Carries two tape heads and a pinch arm 5 mm into a cassette; 10,000 yearly. Datum at rest: u right, y toward the cassette, z up from the greased plate it slides on.

- Guides: 4 mm shoulder screws at (38,36), (38,103), (-30,36); heads at z 5.5, over springs and 8 mm washers.
- Solenoid plunger: 10 mm, with a 5 mm neck 2.2 mm long at (38,109.5), z -14.3. It pulls toward +y; blow 75 N. Plate window: 13.5 mm wide, y 107.3–119.7. A 12 mm return spring pushes back there.
- Heads: ears at z 10.2, screws y 49.5, u ±8.5 (azimuth adjustable) and -32.5/-15.5.
- Pinch arm: 3 mm pivot (44,50), underside z 10.7; rests at (51.5,45.2), z 15.3. Its 5 mm spring, up to 4.3 N, spans y 32–45.2 at u 24, z 15.3.
- Pause: a 3 mm pin at y 139, z 6.3, its tip moving from u 30.5 to 34.5, must stop the base after 3.5 mm.

So many seats at different heights suit a single moulding, and the blows call for a stiff plastic: PBT-GF30, on a 2 mm plate.

Two slots guide with 0.25 mm of play; the third, with 0.9 mm, only holds down, so the three don't bind. All allow at least 5.8 mm, so the plunger bottoms first.

The plunger's axis lies 14.3 mm below the base. A blow of 75 N on the fork there bends its 12 × 2.1 mm root with 1,073 N mm, or 122 MPa. Two gussets behind it, 9 mm deep, bring that to about 50 MPa.

A long arm joins the fork to the heads. Ribs 4 mm high stiffen it, and a cross rib keeps the base flat. The arm's left side runs on to y 134, where it meets the pause pin after 3.5 mm.

The record head rocks on a ridge at one ear; the other post is 4 mm lower, for a spring and a threaded insert that set azimuth. Further posts hold the erase head and pivot and stop the arm, and a cradle seats its spring.

The part in CadQuery (millimetres):

```python
"""Head base."""

import math
import cadquery as cq

T = 1.21
FRAME_Z = 13.5
TAPE_Z = 60
PLATE_POST = 30
PLATE_Z = FRAME_Z + PLATE_POST
PLATE_TOP = PLATE_Z + T
COIL_U, COIL_Y, COIL_LONG, COIL_AXIS = 38, 140, 39, 13.1
PLUNGER, PULL, SPRING, FORK = 10, 5, 10, 12
GUSSET, GUSSET_H = 3, 9  # two ribs behind the head base's fork take the plunger's blow
LIMITER = (16.5, 139)
LIMITER_AXIS = 6.3
LIMITER_PIN = 3
CUE = 3.5  # in search and pause the limiter's pin stops the head base here: the head touches the tape, the roller stays off the capstan
SLIDE_T = 2
SHOULDER_D = 4
HEAD_GUIDES = [(38, 36), (38, 103), (-30, 36)]
SNUG, WIDE = 0.25, 0.9  # play of a slot that guides, and of one that only holds down
HEADS_U, HEAD_Y, HEAD_EAR, HEAD_Z, AZIMUTH_L, INSERT = (0, -24), 49.5, 8.5, TAPE_Z - 5.05, 4, (3, 4)
PIVOT = (44, 50)
ROLLER = (24, 53)
ARM_T = 0.76
ARM_GAP = 7.6
ARM_WEB = 45.2
PIVOT_D = 3
ARM_Z, SPRING_WALL = TAPE_Z - ARM_GAP / 2 - ARM_T, 32
FORK_Y = COIL_Y - COIL_LONG / 2 - SPRING - 1  # where the slide's fork sits on the plunger of its solenoid
HEAD_SCREWS = [(u + s * HEAD_EAR, HEAD_Y) for u in HEADS_U for s in (-1, 1)]  # the first sets the azimuth


def holes(z, points, d, depth):
    """Round holes from the level z down."""
    return cq.Workplane(origin=(0, 0, z)).pushPoints(points).circle(d / 2).extrude(-depth)


def cones(z, points, r1, r2, height):
    """Upright cones that stand on the level z."""
    cone = cq.Solid.makeCone(r1, r2, height)
    return cq.Workplane(origin=(0, 0, z)).pushPoints(points).eachpoint(lambda loc: cone.moved(loc), True)


def posts(points, d, height, draft=0.5):
    """Round posts that stand on the slide; d is measured at their tips."""
    return cones(SLIDE_T, points, d / 2 + height * math.tan(math.radians(draft)), d / 2, height)


def rib(x, y, z, draft=0.5):
    """A box that tapers from the first z to the second."""
    plane = cq.Plane((sum(x) / 2, sum(y) / 2, z[0]), (1, 0, 0), (0, 0, z[1] - z[0]))
    return cq.Workplane(plane).rect(x[1] - x[0], y[1] - y[0]).extrude(abs(z[1] - z[0]), taper=draft)


def fork():
    """A slide's fork, which sits in the neck of its plunger."""
    y, axis, neck = FORK_Y, -COIL_AXIS - T, PLUNGER / 4 + 0.45
    blade = rib((COIL_U - FORK / 2, COIL_U + FORK / 2), (y - 1.05, y + 1.05), (0, axis - PLUNGER / 2 - 0.5))
    return blade.cut(rib((COIL_U - neck, COIL_U + neck), (y - 2, y + 2), (axis - PLUNGER / 2 - 1, axis + neck)))


def slot(u, v, play):
    """A slide's slot with its play; it lets the plunger bottom."""
    run, width = PULL + 0.8, SHOULDER_D + play
    return cq.Workplane().moveTo(u, v - run / 2).slot2D(run - 0.25 + width, width, 90).extrude(SLIDE_T)


seat, end, tail = TAPE_Z - PLATE_TOP, FORK_Y + GUSSET + 2, LIMITER[1] - LIMITER_PIN / 2 - CUE
left, right, high = COIL_U - 6.3, COIL_U + 6.3, HEAD_Z - PLATE_TOP

base = (
    cq.Workplane()
    .polyline([(-38, 26), (58, 26), (58, 54), (right, 54), (right, end), (left + 2.6, end), (left + 2.6, tail), (left, tail), (left, 53), (-38, 53)])
    .close()
    .extrude(SLIDE_T)
    .edges("|Z")
    .fillet(0.6)
    .union(fork())
)
for (u, v), play in zip(HEAD_GUIDES, (SNUG, SNUG, WIDE)):
    base = base.cut(slot(u, v, play))

for u, y in ((left + 1.3, tail - 1), (right - 1.3, end - 1)):
    base = base.union(rib((u - 0.6, u + 0.6), (28, y), (SLIDE_T, SLIDE_T + 4)))  # they stiffen the arm against the fork's pull
    base = base.union(rib((u - SLIDE_T / 2, u + SLIDE_T / 2), (FORK_Y, end - 1), (0, -GUSSET_H)))
base = base.union(rib((-37, 57), (42.6, 43.8), (SLIDE_T, SLIDE_T + 4)))  # this one crosses them and keeps the base flat
base = base.union(rib((left + 0.6, left + 2), (tail - 4, tail), (SLIDE_T, LIMITER_AXIS + 2)))  # meets the limiter's pin

base = base.union(posts(HEAD_SCREWS[:1], 2 * INSERT[0], high - AZIMUTH_L - SLIDE_T))
base = base.cut(holes(high - AZIMUTH_L, HEAD_SCREWS[:1], INSERT[0], INSERT[1] + 0.5))
base = base.union(posts(HEAD_SCREWS[1:2], 5.4, high - 0.5 - SLIDE_T))
ridge = cq.Workplane("XZ", origin=(*HEAD_SCREWS[1], high - 1)).circle(1).extrude(2.4, both=True)
base = base.union(ridge)  # the ridge on which the head rocks
base = base.union(posts(HEAD_SCREWS[2:], 4.6, high - SLIDE_T))
base = base.cut(cones(0, HEAD_SCREWS[1:], 0.83, 0.9, high))

base = base.union(posts([PIVOT], 6.6, ARM_Z - 0.05 - PLATE_TOP - SLIDE_T))
base = base.cut(holes(ARM_Z - PLATE_TOP, [PIVOT], PIVOT_D - 0.03, ARM_Z - PLATE_TOP))
base = base.union(posts([(PIVOT[0] + 7.5, ARM_WEB - 2.03)], 4, seat + 2 - SLIDE_T))  # the pinch arm rests against it

u = ROLLER[0]
base = base.union(rib((u - 4.5, u + 4.5), (SPRING_WALL - 2.2, SPRING_WALL + 0.1), (SLIDE_T, seat + 3)))  # cradle of the pinch spring
for x, z in (((u - 4.4, u - 2.6), seat + 2.5), ((u + 2.6, u + 4.4), seat + 2.5), ((u - 0.8, u + 0.8), seat - 2.6)):
    base = base.union(rib(x, (SPRING_WALL - 1, SPRING_WALL + 4), (SLIDE_T, z)))

result = base
```
